Each large joint drive of a boxing robot passes its motion to the next limb through this part, which also holds the inner ring of the output bearing.

Datum: the limb's seat is z = 0, with the drive below it.
- Bearing inner ring: bore 40, outside 51.5, front face at z -2.5.
- Gear carrier: face at z -5, six M5 threads on a 29 mm circle, at 30°, 90° and so on. Five 4 mm pins on a 33 mm circle, at 0°, 60°, 120°, 240° and 300°, run on into the limb and carry the torque.
- Limb: pilot bore 15.
- Cable sleeve: 10 mm outside, ends at z -2, turns with the part.
- Fixed housing: bore 60 round it all.

Tilting moments pass from limb to bearing: up to 139 N m in both directions with every kick, and 183 N m when the robot takes a hard blow on the chest. Indoors. 3,600 a year.

The tilting moment sizes the lip that holds the bearing ring. If the lip takes all of the hard blow, the line load is 183,000 / (π x 22²) = 120 N/mm. At a 2 mm lever on a lip 2.5 mm thick, that bends it with 6 x 120 x 2 / 2.5² = 230 MPa. This is too near the 240 MPa yield of 6061, so I take 7075-T6.

All main faces are round, so the part is turned from bar, then drilled and reamed.

- The lip is 48 across. It stays within the ring's 51.5 and can't rub on the outer ring.
- The hub is 40.02, a light press fit in the bearing, and meets the carrier at z -5.
- A spigot of 14.97, 1.5 high, centres the limb.
- The bore is 10.05 over the sleeve and flares to 11.65, so that the cable meets no sharp edge.
- Reamed 4 mm holes pass the pins and 5.5 mm holes the screws, with 3.5 mm of metal between neighbours.

The part in FreeCAD (millimetres):

```python
"""Large output flange."""

import math
import FreeCAD as App
import Part
from FreeCAD import Vector

FIT = 0.03  # clearance of a pilot or a bonded ring
TIGHT = 0.02
BOND = 0.05  # glue line in a bore

plate = 5  # thickness of the links' plates on its output and its mount
flange = 48
pilot_diameter = 15
output = (5.5, 29, 6)  # clearance hole for M5, circle, count
pin = (4, 33)  # diameter and circle of the five that carry the torque
roller_bore = 40
lip = 2.5  # depth of the shoulders in front of it
sleeve = 10


def circle_of(diameter, count, z=0, start=None):
    """Places on a bolt circle, symmetric about x."""
    first = 180 / count if start is None else start
    angles = [math.radians(first + k * 360 / count) for k in range(count)]
    return [Vector(diameter / 2 * math.cos(a), diameter / 2 * math.sin(a), z) for a in angles]


def revolved(profile):
    """A closed (r, z) profile turned around z."""
    points = [Vector(r, 0, z) for r, z in profile]
    face = Part.Face(Part.makePolygon(points + points[:1]))
    return face.revolve(Vector(0, 0, 0), Vector(0, 0, 1), 360)


bore, pilot, hub = (sleeve + BOND) / 2, (pilot_diameter - FIT) / 2, (roller_bore + TIGHT) / 2
profile = [
    (bore + 0.8, 1.5),
    (pilot - 0.3, 1.5), (pilot, 1.2),
    (pilot, 0),
    (flange / 2 - 0.3, 0), (flange / 2, -0.3),
    (flange / 2, -lip),
    (hub, -lip),
    (hub, -plate + 0.4), (hub - 0.4, -plate),
    (bore + 0.3, -plate), (bore, -plate + 0.3),
    (bore, -1),
]
piece = revolved(profile)

# Reamed pin holes, with a broken edge at the output face
r = pin[0] / 2
ream = revolved([(0, 0.2), (r + 0.5, 0.2), (r, -0.3), (r, -plate - 0.2), (0, -plate - 0.2)])
# Between the screws; the cable leaves over the sixth place.
cuts = [ream.translated(at) for at in circle_of(pin[1], output[2], start=180)[1:]]

# Screw holes
cuts += [Part.makeCylinder(output[0] / 2, plate + 0.4, at)
         for at in circle_of(output[1], output[2], -plate - 0.2)]

result = piece.cut(cuts)
Part.show(result)
```
